Four long fasteners hold both end covers on an air actuator, all fitted from the rear. Design the fastener; we need 12,000 a year.

Measured from its seat in the rear cover, it passes through 6.3 mm of cover (3.4 mm hole) and 73 mm of body (3.8 mm hole). At 79.3 mm it enters a blind M3 thread in the front cover, with 7.5 mm of full thread in aluminium. The seat is the floor of a counterbore 6 mm in diameter and 3.2 mm deep, and nothing may stand out of it.

Air pressure and the end stop together push the front cover off with up to 650 N. The load is uneven, so assume that one fastener may have to take all of it.

An M3 screw has 5.03 mm² of stress area. If one took the full 650 N, that would be 129 MPa, far below the 640 MPa yield of class 8.8, so M3 is enough and tightening has plenty in hand.

A length of 85 mm puts 5.7 mm of thread into the aluminium, nearly twice the diameter, and stops 1.8 mm short of the end of the full thread.

The head follows the usual socket cap form: 5.5 mm across, 3 mm high, with a 2.5 mm hexagon. It sits below the rim of the counterbore and takes an ordinary key. Screws of this size aren't stocked so long, so it is made specially from 23MnB4: headed, thread rolled, hardened and plated. At 12,000 a year that is a reasonable batch.

The part in FreeCAD (millimetres):

```python
"""Tie bolt."""

import math

import FreeCAD as App
import Part
from FreeCAD import Vector

M3 = (3, 0.5, 2.5)
TIE_L = 85
TIE_HEAD_D = 5.5
TIE_KEY = 2.5


def rim(part, d, at):
    """The round edges of diameter d at a height along Z."""
    return [e for e in part.Edges
            if isinstance(e.Curve, Part.Circle)
            and abs(2 * e.Curve.Radius - d) < 0.01 and abs(e.Curve.Center.z - at) < 0.01]


d = M3[0]
length = TIE_L
head_d = TIE_HEAD_D
key = TIE_KEY

head = Part.makeCylinder(head_d / 2, d)
shank = Part.makeCylinder(d / 2, length, Vector(0, 0, -length))
screw = head.fuse(shank).removeSplitter()
screw = screw.makeChamfer(d / 10, rim(screw, head_d, d) + rim(screw, d, -length))

corner_r = key / 2 / math.cos(math.radians(30))
corners = [Vector(corner_r * math.cos(math.radians(60 * i)),
                  corner_r * math.sin(math.radians(60 * i)), d) for i in range(6)]
socket = Part.Face(Part.makePolygon(corners + corners[:1])).extrude(Vector(0, 0, -d / 2))
screw = screw.cut(socket)

result = screw
Part.show(result)
```
